In a toy with two counter-turning rotors, two of these gears pass one motor's power to two coaxial output gears. Each toy takes both, so 600,000 are needed a year.

Heights are from the middle of a gearbox 7 mm high inside. All teeth are module 0.3, 20°.

- Axes: fixed 1 mm steel pins, 7.2 mm from each other and from the output axis.
- Motor pinion: 8 teeth, shifted +0.35, 4.88 mm from the first pin, height −1.1 to 2.5; the first gear turns at a third of its speed.
- The two gears must turn each other at equal speed, opposite ways.
- Output gears: 36 teeth, shifted −0.3, at heights 1.2 to 2.8 and −2.8 to −1.2; one is driven from each pin at a third of the speed.
- Load: 0.9 N at the pinion; up to 1.5 N at an output gear if one rotor is held.
- Speed: 10,500 rpm, greased.

Both positions can use one shape if the second gear is put in upside down, so one mould serves for all 600,000.

The wheel has 24 teeth: a third of the pinion's speed, and 1:1 with its twin at 7.2 mm. It lies across the mid-height, 1.6 mm thick, so the two wheels meet whichever way up they are. It clears the output teeth by 0.4 mm.

The small gear has 12 teeth on one side only and runs up to 3.1 mm, past the output gear's face. Its +0.3 shift matches the −0.3 of the output gear, which keeps the 7.2 mm centres and gives the small teeth thicker roots.

A 2.4 mm hub, 6.8 mm long, leaves 0.1 mm at each end and holds the gear upright on its pin. The bore is 1.1 mm. Moulded nylon carries these small tooth loads and runs directly on greased steel.

The model, in FreeCAD:

```python
"""Transfer gear."""

import math
import FreeCAD as App
import Part
from FreeCAD import Vector

PLAY = 0.1
LEAD_IN = 0.2
MODULE, PRESSURE_ANGLE, BACKLASH = 0.3, 20, 0.06
PINION_TEETH, WHEEL_TEETH, SMALL_TEETH, OUTPUT_TEETH = 8, 24, 12, 36
SHIFT = {PINION_TEETH: 0.35, WHEEL_TEETH: 0, SMALL_TEETH: 0.3, OUTPUT_TEETH: -0.3}
ADDENDUM = {PINION_TEETH: 0.85, WHEEL_TEETH: 1, SMALL_TEETH: 0.95, OUTPUT_TEETH: 1}
FACE = 1.6
TRANSFER_HUB_D = 2.4
GEAR_PIN_D = 1
GEAR_ROOM = 7


def sin(angle):
    return math.sin(math.radians(angle))


def cos(angle):
    return math.cos(math.radians(angle))


def polar(r, angle):
    return Vector(r * cos(angle), r * sin(angle), 0)


def tip_r(teeth):
    return MODULE * (teeth / 2 + SHIFT[teeth] + ADDENDUM[teeth])


def gear_outline(teeth):
    """Involute teeth, the first on +x."""
    pitch_r = MODULE * teeth / 2
    base_r, root_r = pitch_r * cos(PRESSURE_ANGLE), pitch_r - MODULE * (1.25 - SHIFT[teeth])
    involute = lambda r: math.tan(a := math.acos(min(base_r / r, 1))) - a
    thick = MODULE * (math.pi / 2 + 2 * SHIFT[teeth] * sin(PRESSURE_ANGLE) / cos(PRESSURE_ANGLE)) - BACKLASH / 2
    half = lambda r: math.degrees(thick / (2 * pitch_r) + involute(pitch_r) - involute(r))
    flank = [root_r, (max(root_r, base_r) + tip_r(teeth)) / 2 - MODULE / 3, tip_r(teeth)]
    edges = []
    for k in range(teeth):
        at = 360 * k / teeth
        rising, falling = ([polar(r, at + side * half(r)) for r in flank] for side in (-1, 1))
        edges += [
            Part.Arc(*rising).toShape(),
            Part.LineSegment(rising[-1], falling[-1]).toShape(),
            Part.Arc(*reversed(falling)).toShape(),
            Part.LineSegment(falling[0], polar(root_r, at + 360 / teeth - half(root_r))).toShape(),
        ]
    return Part.Face(Part.Wire(edges))


def bore_with_lead_in(d, low, high):
    """A through bore along z, chamfered at both mouths."""
    r, c = d / 2, LEAD_IN / 2
    points = [(0, low), (r + c, low), (r, low + c), (r, high - c), (r + c, high), (0, high), (0, low)]
    profile = Part.Face(Part.makePolygon([Vector(x, 0, z) for x, z in points]))
    return profile.revolve(Vector(0, 0, 0), Vector(0, 0, 1), 360)


end = GEAR_ROOM / 2 - PLAY
wheel = gear_outline(WHEEL_TEETH).extrude(Vector(0, 0, FACE)).translated(Vector(0, 0, -FACE / 2))
small = gear_outline(SMALL_TEETH).extrude(Vector(0, 0, end - 3 * PLAY))
hub = Part.makeCylinder(TRANSFER_HUB_D / 2, 2 * end, Vector(0, 0, -end))
gear = wheel.fuse([small, hub]).removeSplitter()
gear = gear.cut(bore_with_lead_in(GEAR_PIN_D + PLAY, -end, end))

result = gear
Part.show(result)
```
